A drone's two control surfaces each have a foam core, up to 5.7 mm thick but only 0.6 mm at the rear, whose underside has a 0.4 mm laminate skin from the thickest point, 6 mm behind the hinge, to the rear, and whose flat top needs a hard face. That top lies from 1 to 33 mm behind a hinge line swept 20°, and spans 288 mm across the aircraft with its ends parallel to the flight direction; a hinge film is bonded over its first 9 mm, and a 1.5 mm control plate passes through it 40 mm outboard of the inner end, from 13 to 25 mm behind the hinge in the flight direction. It must bear 980 Pa of air load, sun, rain and rough hands, on right and left aircraft sides alike, which makes 600 a year.

Bare foam 0.6 mm thick would tear at the rear edge, so the face has to be a hard sheet that takes glue. I use 0.4 mm phenolic laminate, laser-cut and lacquered against damp.

The air asks little of it. At 980 Pa the part behind the thickest point bends with about 0.36 N mm per mm of length, and two skins 6 mm apart carry that at less than 1 N/mm². Knocks and handling matter more than strength, and a thicker sheet would add weight at the tail.

The blank is 32 mm deep and 306 mm long along the hinge, with both ends raked 20° to lie in the flight direction. It is flat and has no upper or lower side, so the same part turned over fits the other wing.

The slot for the control plate is 1.6 mm wide with round ends. Its straight part is 12 mm long, so the plate's square corners fit.

The part in FreeCAD (millimetres):

```python
"""Upper elevon skin, drawn for the right wing in the hinge's frame.

x runs outboard along the hinge line, y forward, and z up from the middle of the sheet; the line of the inner end meets the hinge at x = 2.1.
"""

import math
import FreeCAD as App
import Part
from FreeCAD import Vector

HINGE_ROOT = (205, 478, 81.8)
HINGE_TIP = (497, 583, 86.7)
HINGE_GAP = 1
ELEVON_X = (207, 495)
ELEVON_CHORD = 33
ELEVON_SKIN = 0.4
HORN_X = 247
HORN_T = 1.5
HORN_TAB = (13, 25)


def at(x, station, z):
    return Vector(x, -station, z)


HINGE_WAY = (at(*HINGE_TIP) - at(*HINGE_ROOT)).normalize()
HINGE_SWEEP = math.degrees(math.atan2(HINGE_TIP[1] - HINGE_ROOT[1], HINGE_TIP[0] - HINGE_ROOT[0]))
along_hinge = lambda x: (x - HINGE_ROOT[0]) / HINGE_WAY.x
ELEVON_ENDS = [along_hinge(x) for x in ELEVON_X]
AFT = Vector(math.sin(math.radians(HINGE_SWEEP)), -math.cos(math.radians(HINGE_SWEEP)), 0)  # the air's way in the hinge's frame
HORN_SLOT = HORN_T + 0.1


def between_ends(front, rear, stretch=1.0):
    """The elevon's length between two lines of the hinge's frame, its ends along the air's way."""
    points = [Vector(ELEVON_ENDS[i] + y * AFT.x / AFT.y, y * stretch, 0) for i, y in ((0, rear), (1, rear), (1, front), (0, front))]
    return Part.Face(Part.makePolygon(points + points[:1]))


def horn_slot(stretch=1.0):
    front, rear = (Vector(along_hinge(HORN_X) + AFT.x * u, AFT.y * u * stretch, 0) for u in HORN_TAB)
    way = (rear - front).normalize() * (HORN_SLOT / 2)
    side = Vector(-way.y, way.x, 0)
    return Part.Face(Part.Wire([
        Part.LineSegment(front - side, rear - side).toShape(),
        Part.Arc(rear - side, rear + way, rear + side).toShape(),
        Part.LineSegment(rear + side, front + side).toShape(),
        Part.Arc(front + side, front - way, front - side).toShape(),
    ]))


front = -HINGE_GAP
stretch = 1.0

skin = between_ends(front, -ELEVON_CHORD, stretch).extrude(Vector(0, 0, ELEVON_SKIN))
slot = horn_slot(stretch).extrude(Vector(0, 0, ELEVON_SKIN))

result = skin.cut(slot).translated(Vector(0, 0, -ELEVON_SKIN / 2))
Part.show(result)
```
